Fitters carry a gauge beam to the aircraft by hand and set it down on its ends. Design the plate that closes each end and takes the knocks before the roller block behind it does.
- Beam end: 78 mm wide and 15.88 mm thick, with two M5 threads 12 mm deep, 20 mm apart across the width at mid-thickness.
- Roller block: its body stands 18 mm high on the beam's upper face, set back 19 mm from the end. The rollers on top of it reach to 15 mm from the end and to 70 mm on each side of the beam's middle, and their bush heads to 37 mm above the beam's upper face. The plate must cover the block's full height, rollers included.
- A steel strap, 15 x 70 x 3 mm, lies on the plate's outer face, centred on the beam's end, under the same two screws.
- The aircraft skin is 70 mm above the beam's upper face.
- 20 a year, for a beam that is lifted by hand.

The plate is 144 mm wide, and 55.9 mm high so that it covers the beam's 15.88 mm and rises 40 mm above it. That is 3 mm more than the bush heads of the block's rollers, and 30 mm short of the skin; to each side it reaches 2 mm past the rollers. A plate that carries on the beam's outline, 78 mm wide and 24 mm above the beam, covers the roller block's body but ends 13 mm below the bush heads: a bench's edge that passes over it strikes the rollers. They also stand out 31 mm past each of its sides, where a bench's corner reaches them. The larger plate costs 106 g more at each end.

It is 7.94 mm thick 6061-T6, milled in two set-ups. An M5 x 20 screw passes strap and plate and still has 9 mm in the beam. Above the strap a pocket of 20 x 72 mm, 4 mm deep, takes out about 15 g and leaves a 3.9 mm floor, with the full thickness round it: 36 mm on each side and 19 mm above. The pocket starts 9 mm from the screws' line, so the strap, which reaches 7.5 mm, lies on solid metal. Corners of 3 mm keep the ends kind to hands.

The model, in build123d:

```python
"""End plate of the gauge beam. The origin lies midway between the screws, on the beam's end face, at half the beam's thickness; x points up, y across the beam and z outward."""

from build123d import *

BRIDGE_W = 78
BRIDGE_T = 15.88
PAD_T = 7.94
PAD_W, PAD_RISE = 144, 40  # covers the rollers, which reach 70 to each side and 37 above the beam
BRIDGE_STRAP_HOLES = 20
CLEARANCE = {3: 3.4, 4: 4.5, 5: 5.5, 6: 6.6, 8: 9}


def windows(plane, boxes, depth, radius=10):
    """Cuts rounded boxes (u0, v0, u1, v1)."""
    with BuildSketch(plane) as sketch:
        for u0, v0, u1, v1 in boxes:
            with Locations(((u0 + u1) / 2, (v0 + v1) / 2)):
                RectangleRounded(abs(u1 - u0), abs(v1 - v0), radius)
    extrude(sketch.sketch, depth, mode=Mode.SUBTRACT)


with BuildPart() as end:
    with BuildSketch():
        with Locations((PAD_RISE / 2, 0)):
            RectangleRounded(PAD_RISE + BRIDGE_T, PAD_W, 3)
    extrude(amount=PAD_T)
    windows(Plane.XY.offset(PAD_T), [(9, 3 - BRIDGE_W / 2, 21 + BRIDGE_T / 2, BRIDGE_W / 2 - 3)], -4, 3.5)
    with GridLocations(0, BRIDGE_STRAP_HOLES, 1, 2):
        Hole(CLEARANCE[5] / 2)

result = end.part
```
